Design the top closure of a drone's lithium battery. Owners must not be able to open it. Datum in mm: x from the centreline, y from the pack's nose, z from the rim of the tub below.
- Tub: 39.4 wide to y 102, then 29 wide to y 124; walls 1.1.
- Ceiling of the drone's battery bay: z 1.5. The pack slides in nose first.
- Two foam pads, 8 x 80 and 4.5 thick when free, lie on the cells at z −3.0, centred at x ±11.5 and y 55. Press them to hold the cells.
- The tub's tail wall has two slots, open at the top: 9.4 wide at x −4.5 for a USB port, and 6.2 wide at x 7 for a button. Both parts end about 2.1 below the rim; close what remains above them.
- The tub's nose wall has a slot 14.1 wide at x 0, open at the top. The battery socket fills it to z −0.05; keep it in.
- UL 94 V-0, dry use, 50,000 a year.

With 1.5 mm to the ceiling, the lid can only be a thin plate. I make it 1.2 mm thick, which leaves 0.3 mm; the weld takes 0.05 mm of that, so 0.25 mm is left for sliding. Flame-retardant ABS meets V-0, but many grades do so only from 1.5 mm up; lid and tub need a grade that is listed V-0 at 1.0 mm. It can be welded to a tub of the same plastic by ultrasound, so there are no screws for an owner to undo.

Flat on the rim, with nothing that melts first, the lid couldn't be welded reliably. So its underside has a pointed ridge, 0.3 mm high, 0.35 mm wide at its foot and 0.04 mm at its tip, 0.55 mm in from the edge, so that it runs along the middle of the rim. It stops at the nose slot, where it would press on the socket, and runs into the tongues at the tail. Its melt spreads over the rim, 1.1 mm wide, and lifts the lid by up to 0.3 × (0.35 + 0.04) / 2 / 1.1 = 0.05 mm.

The lid has the tub's outline. Two ribs, 1 mm wide and 1.2 mm deep, run from y 7 to 97 just inside the tub's walls; they centre the lid for welding. They don't stiffen it against the foam, which bends the plate across, over the 37.2 mm between the walls. Foam that presses with 5 kPa puts 0.04 N on each mm of length, 7.1 mm from either wall. With hinged edges and 2300 MPa the middle rises by 0.04 × 7.1 × (3 × 37.2² − 4 × 7.1²) / (24 × 2300 × 1.2³ / 12) = 0.14 mm, over half of what is left for sliding. But the foam presses for years, and ABS then creeps to about twice that: 0.28 mm, more than the 0.25 mm there is, and cells that swell with age press harder still. So the pads must be of soft foam, with no more than 2.5 kPa when squeezed by a third; the middle then rises by 0.07 mm at first and about 0.14 mm after years, which leaves 0.11 mm for cells that swell. Welded to the rim, the lid squeezes the pads from 4.5 to 3.05 mm, about a third of their height, which holds the cells down.

Two tongues at the tail hang 2.0 mm into the slots and close them above port and button. The upper edge at the nose is chamfered, so the pack finds its bay. The mould parts at the underside.

CAD program (CadQuery, mm):

```python
"""Battery lid, drawn where it lies in the drone: the pack's nose is at y -19, the tub's rim at z 39.3."""

import math
import cadquery as cq

WALL = 1.2
FIT = 0.1  # between mouldings that lie against each other
TRAY_Z = 18
TAIL_Y = 100
PACK_HALF, PACK_Y, PACK_Z, PACK_WAIST = 19.8, (-19, TAIL_Y + 5), (TRAY_Z + FIT, 39.3), (14.5, 83)
LEAD_IN = (1.6, 0.7)  # on the pack's nose and the bay's mouth: long, high
PACK_BOARD_Z = 33


def rise(angle):
    return math.tan(math.radians(angle))


def outline(inset):
    """The pack's outline, moved inward; its nose and tail corners are rounded."""
    side, waist = PACK_HALF - 0.1 - inset, PACK_WAIST[0] - inset
    nose, step, tail = PACK_Y[0] + inset, PACK_WAIST[1] - inset, PACK_Y[1] - inset
    half = [(side, nose), (side, step), (waist, step), (waist, tail)]
    points = half + [(-x, y) for x, y in reversed(half)]
    return cq.Sketch().polygon(points + points[:1]).vertices("<Y or >Y").fillet(2 - inset)


def pad(height, inset, draft):
    """The pack's outline, drawn at the rim and raised by height, narrowing by the draft."""
    end = outline(inset + abs(height) * rise(draft)).moved(cq.Location(cq.Vector(0, 0, height)))
    return cq.Workplane("XY", origin=(0, 0, PACK_Z[1])).placeSketch(outline(inset), end).loft(ruled=True)


def block(x0, x1, y0, y1, z0, z1):
    return cq.Workplane("XY", origin=(x0, y0, z0)).box(x1 - x0, y1 - y0, z1 - z0, centered=False)


BUTTON_X = 7
USB_X = -4.5
WELD_RIDGE = (0.55, 0.35, 0.3)  # its middle, in from the lid's edge; wide, high

lid = pad(WALL, 0, 3)

# the ridge that melts in the weld, drawn whole; it stops at the battery socket, and runs into the tongues
middle, wide, high = WELD_RIDGE
ridge = (
    pad(-high, middle - wide / 2, 27)
    .cut(pad(-high, middle + wide / 2, -27))
    .cut(block(-7.3, 7.3, PACK_Y[0], PACK_Y[0] + 1.1, PACK_Z[1] - 1, PACK_Z[1]))
)
lid = lid.union(ridge)

rail = block(PACK_HALF - 2.3, PACK_HALF - 1.3, -12, 78, PACK_Z[1] - 1.2, PACK_Z[1])
lid = lid.union(rail).union(rail.mirror("YZ"))

for x, half in ((USB_X, 4.6), (BUTTON_X, 3)):
    lid = lid.union(block(x - half, x + half, PACK_Y[1] - 1.1, PACK_Y[1], PACK_BOARD_Z + 4.3, PACK_Z[1]))

# a chamfer across the nose's upper edge
long, high = LEAD_IN
y, z = PACK_Y[0], PACK_Z[1] + WALL
lead_in = (
    cq.Workplane("YZ")
    .polyline([(y - long / 4, z - high * 1.25), (y + long * 1.25, z + high / 4), (y - long / 4, z + high / 4)])
    .close()
    .extrude(60, both=True)
)

result = lid.cut(lead_in)
```
